- Tool plate of a small guided air cylinder; it joins one piston rod and two guide rods. Datum: axis, z = 0 on the side toward the cylinder.
- Piston rod: 9.96 across, end at z = 1, tapped M5; M5 x 10 button-head screw, head 9.5 x 2.75.
- Guide rods at (13, 13) and (-13, -13): collars 8.02 across and 4 long, tapped M4; M4 x 8 button-head screws, heads 7.6 x 2.2. They may not shift sideways.
- A 6 mm hexagon key must reach screws behind (-13, 13) and (13, -13).
- Tool side: M5 threads at (7.78, 7.78) and (-7.78, -7.78), 5 H8 holes on the other diagonal, 14 H9 recess free for 2 deep. Nothing stands out.
- 900 N along the axis as the tool stops; 0.4 N m about it.
- Outline: follows the cylinder's barrel and caps, with a port rib 1.5 high toward -y and a slot for size 8 switches in each of the other three sides.
- Room 46 x 46, 20 thick.
- Yearly need: 5,000.

Everything here is a hole square to a flat plate, and the holes must agree with each other. I mill the yoke from 6061 flat bar and anodise it with dowel holes and collar seats plugged, so the coating does not shrink them.

The centre sets the thickness of 8. From the tool side come the 2 deep recess, the 2.75 head and 0.25 of clearance. From the back comes a pilot 1 deep for the rod's end. That leaves a web of 2, which sees 900 / (π × 10 × 2) = 14 MPa in shear.

The guide rods' collars press 0.02 tight into 8 H7 seats, 3.5 deep. The M4 screws alone, in 4.5 holes, could let them shift. Their heads lie 0.2 under the face, over webs of 2.1.

Two 7 mm holes pass the 6 mm key. The plate is 39 square, leaving 2.3 of metal outside the collar seats.

The part in build123d (millimetres):

```python
"""Yoke. The face toward the cylinder is z = 0."""

from math import radians, sqrt, tan
from build123d import *

SCREW_SQUARE = 26  # UNITOP compact cylinder pattern for bore 25
CORNER = SCREW_SQUARE / 2
EDGE, FINE_EDGE = 0.3, 0.15  # broken edges and lead-ins
YOKE_SIDE = 39
CORNER_RADIUS = 7
RIB_HEIGHT = 1.5
RIB_WIDTH, RIB_SLOPE = 14, 30
RIB_CREST_RADIUS, RIB_FOOT_RADIUS = 2, 4.5
SLOT_MOUTH = 5.2  # T-slot for size 8 cylinder switches
SLOT_WIDTH, SLOT_HEIGHT = 6.5, 3.8  # the room behind its lips
SLOT_RADIUS = 1.7  # round enough for an end mill in caps and yoke
SLOT_FLOOR = 15.2  # from the axis
LIP_RADIUS = 0.4
YOKE_THICK = 8
TOOL_CIRCLE = 22  # two M5 and two 5 H8 holes for the user's tool
TOOL_THREAD, TOOL_DOWEL = 5, 5
TOOL_OFFSET = TOOL_CIRCLE / 2 / sqrt(2)
ACCESS_D = 7  # passes the key to the front collar screws
CENTRING_D, CENTRING_DEPTH = 14, 2  # 14 H9 centring recess
PILOT_DEPTH = 1  # takes the rod's end
ROD_SCREW_HEAD, ROD_SCREW_HOLE, ROD_SCREW_SINK = 2.75, 5.5, 10  # ISO 7380 button head
ROD_SCREW_SUNK = CENTRING_DEPTH + ROD_SCREW_HEAD + 0.25  # the head stays under the floor of the centring recess
GUIDE_SCREW_HEAD, GUIDE_SCREW_HOLE, GUIDE_SCREW_SINK = 2.2, 4.5, 8  # ISO 7380 button head
GUIDE_SCREW_SUNK = GUIDE_SCREW_HEAD + 0.2
COLLAR_SEAT_D = 8  # H7 seat for a guide rod's collar
COLLAR_SEAT_DEPTH = 3.5
ROD_NOMINAL = 10
GUIDE_CORNERS = [(CORNER, CORNER), (-CORNER, -CORNER)]
SCREW_CORNERS = [(-CORNER, CORNER), (CORNER, -CORNER)]
TOOL_THREADS = [(TOOL_OFFSET, TOOL_OFFSET), (-TOOL_OFFSET, -TOOL_OFFSET)]
TOOL_DOWELS = [(-x, y) for x, y in TOOL_THREADS]
ON_BASE = (Align.CENTER, Align.CENTER, Align.MIN)


def rims(part, z, *diameters):
    """The full circles of those diameters at height z."""
    circles = part.edges().filter_by(GeomType.CIRCLE).filter_by_position(Axis.Z, z - 0.01, z + 0.01)
    return [e for e in circles if e.is_closed and any(abs(2 * e.radius - d) < 0.01 for d in diameters)]


def plain_outline(side):
    """A rounded square with the port rib."""
    half, crest, foot = side / 2, RIB_WIDTH / 2, RIB_WIDTH / 2 + RIB_HEIGHT / tan(radians(RIB_SLOPE))
    with BuildSketch() as section:
        RectangleRounded(side, side, CORNER_RADIUS)
        Polygon((-foot, -half), (-crest, -half - RIB_HEIGHT), (crest, -half - RIB_HEIGHT), (foot, -half), align=None)
        fillet(section.vertices().group_by(Axis.Y)[0], RIB_CREST_RADIUS)
        fillet([v for v in section.vertices() if abs(abs(v.X) - foot) < 0.01], RIB_FOOT_RADIUS)
    return section.sketch


def outline(side):
    """The section of barrel, caps and yoke: switch slots in the three faces without the rib."""
    with BuildSketch() as section:
        add(plain_outline(side))
        with PolarLocations(SLOT_FLOOR + SLOT_HEIGHT / 2, 3, angular_range=270):
            RectangleRounded(SLOT_HEIGHT, SLOT_WIDTH, SLOT_RADIUS, mode=Mode.SUBTRACT)
        with PolarLocations(side / 2, 3, angular_range=270):
            Rectangle(SLOT_HEIGHT, SLOT_MOUTH, mode=Mode.SUBTRACT)
        fillet([v for v in section.vertices() if abs(min(abs(v.X), abs(v.Y)) - SLOT_MOUTH / 2) < 0.01], LIP_RADIUS)
    return section.sketch


with BuildPart() as yoke:
    extrude(outline(YOKE_SIDE), YOKE_THICK, dir=(0, 0, 1))
    chamfer(yoke.faces().filter_by(Plane.XY).edges(), EDGE)
    with Locations((0, 0, YOKE_THICK)):
        CounterBoreHole(ROD_SCREW_HOLE / 2, ROD_SCREW_SINK / 2, ROD_SCREW_SUNK)
        Hole(CENTRING_D / 2, CENTRING_DEPTH)
        with Locations(*GUIDE_CORNERS):
            CounterBoreHole(GUIDE_SCREW_HOLE / 2, GUIDE_SCREW_SINK / 2, GUIDE_SCREW_SUNK)
        with Locations(*SCREW_CORNERS):
            Hole(ACCESS_D / 2)
        with Locations(*TOOL_THREADS):
            Hole(TOOL_THREAD / 2)
        with Locations(*TOOL_DOWELS):
            Hole(TOOL_DOWEL / 2)
    Cylinder(ROD_NOMINAL / 2, PILOT_DEPTH, align=ON_BASE, mode=Mode.SUBTRACT)
    with Locations(*GUIDE_CORNERS):
        Cylinder(COLLAR_SEAT_D / 2, COLLAR_SEAT_DEPTH, align=ON_BASE, mode=Mode.SUBTRACT)
    chamfer(rims(yoke, 0, ROD_NOMINAL, COLLAR_SEAT_D) + rims(yoke, YOKE_THICK, CENTRING_D), EDGE)
    chamfer(rims(yoke, 0, TOOL_THREAD, TOOL_DOWEL, ACCESS_D) + rims(yoke, YOKE_THICK, TOOL_THREAD, TOOL_DOWEL, ACCESS_D, GUIDE_SCREW_SINK), FINE_EDGE)

result = yoke.part
```
